Please design a blast nozzle for cleaning air ducts. A crawler pushes it along on a wand, and it should loosen dust straight ahead and on the walls round about. It slides over raised sheet seams and must not hook on them or scratch the duct.

It screws onto a brass plug with a male R 1/8 thread 8 mm long, of which about 6.5 mm enters before the taper wedges; the plug's hexagon is 13 mm across flats and its bore 4 mm. Air comes at 8 bar. The nozzle should set the flow, not the plug. Keep it within 30 mm across, and light, since it hangs at the end of a long arm. One goes with each machine, 100 a year.

A ball has no edge that can hook on a seam as it is pushed along. This one is 23 mm across, turned from aluminium to keep the arm's load low.

It is cut flat 9 mm behind its centre. That face is 14.3 mm across and leaves 2.3 mm of wall round the port. The plug's taper, with sealant in the port, wedges and seals about 6.5 mm in, so the hexagon stays some 1.5 mm clear of the face; it must not be forced home, since that would stretch the wall by 0.25 mm across. The face's edge lies 4.3 mm in from the ball's widest part, so a seam that stands higher than this can catch there when the wand is drawn back. The G 1/8 port is threaded 9 mm deep and drilled on to 12 mm, so a small chamber remains ahead of the plug.

From the chamber a 2 mm hole blows straight ahead, through a small flat at the tip. Four holes of 1.2 mm, 35° off the axis, blow forward and outward at the walls. They are drilled square to the ball's surface, so the drill does not wander. Together the five holes have 3.14 + 4 × 1.13 = 7.7 mm², against 12.6 mm² in the plug, so the pressure falls at the jets.

The part in FreeCAD (millimetres):

```python
"""Ball nozzle."""

import math
import FreeCAD as App
import Part
from FreeCAD import Vector

BSP = 9.73
PORT_DRILL = 8.8
PORT_TAP = 9
PORT_DEPTH = 12
BALL_D, BALL_FLAT, BALL_TIP_D = 23, 9, 6
BALL_BORE, BALL_JET_D, BALL_JET_L, BALL_JET_ANGLE, BALL_JETS = 2, 1.2, 9, 35, 4


def polar(r, degrees):
    return r * math.cos(math.radians(degrees)), r * math.sin(math.radians(degrees))


def drill(at, along, d, depth, point=True):
    """A drilled hole from a face, with the drill's point."""
    hole = Part.makeCylinder(d / 2, depth + 1, at - along, along)
    if point:
        hole = hole.fuse(Part.makeCone(d / 2, 0, 0.3 * d, at + along * depth, along))
    return hole


def port(at, along, depth=PORT_DEPTH):
    """A G 1/8 port."""
    return [drill(at, along, BSP, PORT_TAP, point=False), drill(at, along, PORT_DRILL, depth)]


BALL_TOP = math.sqrt(BALL_D**2 - BALL_TIP_D**2) / 2
BALL_JET_WAYS = [Vector(*polar(math.sin(math.radians(BALL_JET_ANGLE)), 360 * k / BALL_JETS), math.cos(math.radians(BALL_JET_ANGLE))) for k in range(BALL_JETS)]

# the sphere between its two flats, given by their latitudes
ball = Part.makeSphere(
    BALL_D / 2,
    Vector(0, 0, 0),
    Vector(0, 0, 1),
    -math.degrees(math.asin(BALL_FLAT / (BALL_D / 2))),
    math.degrees(math.asin(BALL_TOP / (BALL_D / 2))),
    360,
)
for tool in port(Vector(0, 0, -BALL_FLAT), Vector(0, 0, 1)):
    ball = ball.cut(tool)
ball = ball.cut(Part.makeCylinder(BALL_BORE / 2, 2 * BALL_D, Vector(0, 0, -BALL_D)))
for way in BALL_JET_WAYS:
    ball = ball.cut(drill(way * (BALL_D / 2), way * -1, BALL_JET_D, BALL_JET_L))

result = ball.removeSplitter()
Part.show(result)
```
